A lifting carriage runs up a vertical profile rail. This part ends its travel by holding a rubber buffer in its way.

Heights count from the buffer's seat, depths from the rail's front face.
- Rail: 34 mm wide. Its last two M8 screw holes, on its middle line, lie 58 and 138 mm up and may be used with longer screws.
- Buffer: 50 mm across, steel-faced, M10 stud 18 mm long, hanging downward with its axis 27 mm out.
- Load: 90 J, taken in about 20 mm, so up to 9 kN upward on the buffer's axis.
- The part must come off, so that the carriage can be run onto the rail.
- Indoors. 60 a year.

The buffer pushes up 27 mm in front of the rail, so the part is an L: a leg on the rail and a foot over the buffer. I cut it in profile from 25 mm S355 plate, which gives the whole L without a weld, and drill it from its edges.

The leg is 20 mm deep and 150 mm tall, with two 9 mm holes for long M8 screws that also hold the rail's end. The foot reaches 52 mm out, to the buffer's far edge, and slopes from 44 mm high at the leg to 30 at its tip. The M10 thread is 21 mm deep for the 18 mm stud.

The weakest section is at the lower screw, where 16 x 20 mm is left. 9,000 N × 17 mm / 1,067 mm³ gives 143 MPa of bending, plus 28 MPa direct, about half of yield.

The model, in CadQuery:

```python
"""Top stop, lying on its side: X runs out from the rail's front face, Y up from the buffer's seat, Z through the plate's thickness."""

import cadquery as cq

TAP_DRILL = {3: 2.5, 4: 3.3, 5: 4.2, 6: 5, 8: 6.8, 10: 8.5, 12: 10.2}
CLEAR = {3: 3.4, 4: 4.5, 5: 5.5, 6: 6.6, 8: 9, 10: 11, 12: 13.5, 18: 20}
RAIL_Z = 105
RAIL_PITCH = 80
RAIL_HOLES = [RAIL_PITCH * (k + 0.5) for k in range(23)]
LIFT_RANGE = [-36, 1000]
BUFFER_H = 40
BUFFER_STUD = (10, 18)
BUFFER_X = 27
TOP_STOP_T, TOP_STOP_LEG, TOP_STOP_FOOT, TOP_STOP_KNEE, TOP_STOP_H = 25, 20, (52, 30), 44, 150
CARRIAGE_Z = 153
CARRIAGE_H = 574


def outline(*points):
    """A polygon as a plate; a third number rounds that corner."""
    plate = cq.Workplane("XY").polyline([p[:2] for p in points]).close().extrude(TOP_STOP_T)
    for x, y, r in (p for p in points if len(p) == 3):
        plate = plate.edges(cq.selectors.NearestToPointSelector((x, y, TOP_STOP_T / 2))).fillet(r)
    return plate


def threaded_bore(at, d, depth, tap):
    """A thread is drawn at its major diameter, and a blind hole ends in the drill's point."""
    r, core = d / 2, TAP_DRILL[d] / 2
    return (
        cq.Workplane("XY", origin=at)
        .polyline([(0, 0), (r, 0), (r, tap), (core, tap), (core, depth), (0, depth + 0.6 * core)])
        .close()
        .revolve(360, (0, 0), (0, 1))
    )


TOP_STOP_Z = CARRIAGE_Z + CARRIAGE_H + LIFT_RANGE[1] + BUFFER_H


def top_stop_blank():
    x, z = TOP_STOP_FOOT
    return outline((0, 0), (x, 0), (x, z, 3), (TOP_STOP_LEG, TOP_STOP_KNEE, 6), (TOP_STOP_LEG, TOP_STOP_H, 3), (0, TOP_STOP_H))


rail_bores = (
    cq.Workplane("YZ")
    .pushPoints([(RAIL_Z + z - TOP_STOP_Z, TOP_STOP_T / 2) for z in RAIL_HOLES[-2:]])
    .circle(CLEAR[8] / 2)
    .extrude(TOP_STOP_LEG)
)
buffer_bore = threaded_bore((BUFFER_X, 0, TOP_STOP_T / 2), BUFFER_STUD[0], BUFFER_STUD[1] + 7, BUFFER_STUD[1] + 3)

result = top_stop_blank().cut(rail_bores).cut(buffer_bore)
```
